- Upper shell of a camera ring round a robot's lifting mast. It also carries the pad that senses a trapped finger.
- Datum: mast axis; z = 0 at the seam with the lower shell.
- Lower shell at the seam: radius 126, with six lobes 78 wide that reach 139, 60° apart. Its edge ends 0.4 below the seam. An upright tube inside it, 140 bore and 3 wall, ends at z = 68. Three screw bosses on radius 105, midway between lobes in every second gap, end at the same height, for 3.5 mm tapping screws.
- Six cameras stay on the lower shell. Their lenses are 14 across, at z = 32, with the front at radius 135.5.
- Finger pad: a ring 140 × 196 × 3 with a 12 mm socket under it on radius 84, reaching 12 below the pad's top.
- The descending head stops at z = 76 and presses with up to 100 N.
- Rain. Ten a year.

Six lobes round a ring, at ten a year, call for sintered PA12. The walls are 3 mm.

The top ends at z = 74, 2 under the lowered head. The pad lies flush in a recess 3 deep, so nothing catches on its edge. Below it 3 mm of nylon remains. This floor rests on the inner tube's rim and on the three bosses, so a push of 100 N over them goes straight down. Between bosses the floor lies on the rim, held by no more than soft sealant, and spans 25 mm from there to the pad's edge, where the top is 6 thick and the shell's wall stiffens it. There 100 N at mid-span, from a finger 15 wide and spread at 45°, bends it to 1.5 × 100 × 25 / (40 × 3²) = 10 N/mm², and to 15 across the socket's hole. At the pad's edge the push twists the cover between two screws: half of it, 56 mm inside a boss, puts at most 50 × 56 × 6 / 2060 = 8 N/mm² on top and wall, whose torsion constant is 2060 mm⁴. Sintered PA12 bears about 45.

The screw heads are sunk 3 mm, outside the pad. A 13 mm hole passes the pad's socket.

Each lobe has a 15 mm hole for its lens, which sits just behind the wall. With the cameras fixed below, the cover lifts off without disturbing their aim.

Open lens holes, 0.5 in front of the lenses, would let rain in to the cameras, and so would a bare seam, a gap of 0.4 with neither lap nor gasket. So the cover's lower edge lies at z = 1.6, 2 above the lower shell's, and a closed-cell sponge strip 3 × 3 is stuck to it, squeezed to 2 by the lower shell. A clear acrylic disc 14.5 × 2 is glued all round into each lens hole, flush with the lobe's front and 1.5 clear of the lens. When the cover is fitted, the inner tube's rim and the three screw heads are bedded in a sealant that stays soft, or water creeps in there too; it is renewed whenever the cover has been off.

The model, in build123d:

```python
"""Ring cover. Here z = 0 is the lower shell's foot, 95 below the seam."""

from functools import cache
from build123d import *

WALL = 3
NECK_R = 91
NECK_FOOT_R = 66
WELL_R = 70
RING_Z, RING_SEAM, RING_R, LOBE_R, LOBE_W, LENS_Z, LENSES = (66, 169), 95, 126, 139, 78, 127, 6
CAMERA_R = 118
RING_PAD_R = 98
RING_PAD_T = 3
GASKET_GAP = 2  # a sponge strip 3 x 3 is squeezed to this between the two shells
UP = (0, 0, 1)
DOWN = (0, 0, -1)
LEFT = (1, 0, 0)
FRONT = (0, -1, 0)
CLEAR = {2: 2.4, 2.5: 2.9, 2.9: 3.4, 3: 3.4, 3.5: 4.1, 4: 4.5, 5: 5.5, 6: 6.6, 8: 9, 10: 11, 12: 13, 14: 15}
CUT = Mode.SUBTRACT


def aim(at, way, x=None):
    """A place whose z axis points the given way; its x axis lies level unless given."""
    way = Vector(way).normalized()
    level = Vector(UP).cross(way)
    return Location(Plane(Vector(at), x_dir=x or (level if level.length > 1e-6 else LEFT), z_dir=way))


def circle_of(r, count, z=0, start=45, on=Location()):
    return [on * Rot(0, 0, start + 360 * k / count) * Pos(r, 0, z) for k in range(count)]


def sunk(places, depth):
    return [p * Pos(0, 0, -depth) for p in places]


def rod(d, zs, places=(Location(),), mode=Mode.ADD):
    with Locations(*sunk(places, -sum(zs) / 2)):
        Cylinder(d / 2, abs(zs[1] - zs[0]), mode=mode)


def drill(places, d, depth, above=0.5):
    rod(d, (-depth, above), places, CUT)


def turned(profile, mode=Mode.ADD):
    """Revolves (r, z) corners about z; (r, z, radius) is reached on an arc."""
    with BuildSketch(Plane.XZ) as section:
        with BuildLine():
            for a, b in zip(profile, [*profile[1:], profile[0]]):
                RadiusArc(a[:2], b[:2], b[2]) if len(b) > 2 else Line(a[:2], b)
        make_face()
    revolve(section.sketch, Axis.Z, mode=mode)


LOBES = [Rot(0, 0, 360 * k / LENSES) for k in range(LENSES)]
RING_CAMERAS = [turn * aim((0, -CAMERA_R, LENS_Z), FRONT) for turn in LOBES]
RING_SCREWS = circle_of(RING_PAD_R + 7, 3, RING_Z[1] - 3, 0)
RING_PAD_SOCKET = Rot(0, 0, -60) * aim(((WELL_R + RING_PAD_R) / 2, 0, RING_Z[1] - 12), DOWN)


@cache
def ring_body(inset):
    (z0, z1), r, i = RING_Z, RING_R - inset, inset
    with BuildPart() as lobe:
        for reach, chamfered in ((100, 0), (LOBE_R - 9 - 0.4 * i, 0), (LOBE_R - i, 9 - 0.6 * i)):
            with BuildSketch(Plane(aim((0, -reach, (z0 + z1) / 2), FRONT))) as section:
                Rectangle(LOBE_W - 2 * (i + chamfered), z1 - z0 - 2 * (i + chamfered))
                chamfer(section.vertices(), 5)
        loft(ruled=True)
    with BuildPart() as body:
        turned([(0, 4 * (i > 0)), (NECK_FOOT_R - 0.3 * i, 4 * (i > 0)), (NECK_R - i, 34, -42), (NECK_R - i, z0 + i), (r - 6, z0 + i), (r, z0 + i + 6),
                (r, z1 - i - 6), (r - 6, z1 - i), (0, z1 - i)])
        with Locations(*LOBES):
            add(lobe.part)
    return body.part


with BuildPart() as cover:
    add(ring_body(0))
    add(ring_body(WALL), mode=CUT)
    split(bisect_by=Plane.XY.offset(RING_SEAM - 0.4 + GASKET_GAP))  # the lower shell ends 0.4 below the seam
    rod(2 * RING_PAD_R + 30, (RING_Z[1] - 6, RING_Z[1] - 1))
    drill([Pos(0, 0, RING_Z[1])], 2 * WELL_R, 7)
    drill([Pos(0, 0, RING_Z[1])], 2 * RING_PAD_R + 0.6, RING_PAD_T)  # the finger pad lies flush, under the head
    drill([RING_PAD_SOCKET], 13, 12)
    drill(RING_SCREWS, CLEAR[3.5], 4)
    rod(8, (0, 4), RING_SCREWS, CUT)
    drill(sunk(RING_CAMERAS, CAMERA_R - LOBE_R), 15, 5)  # a clear disc 14.5 x 2 is glued into each, flush with the front

result = cover.part
```
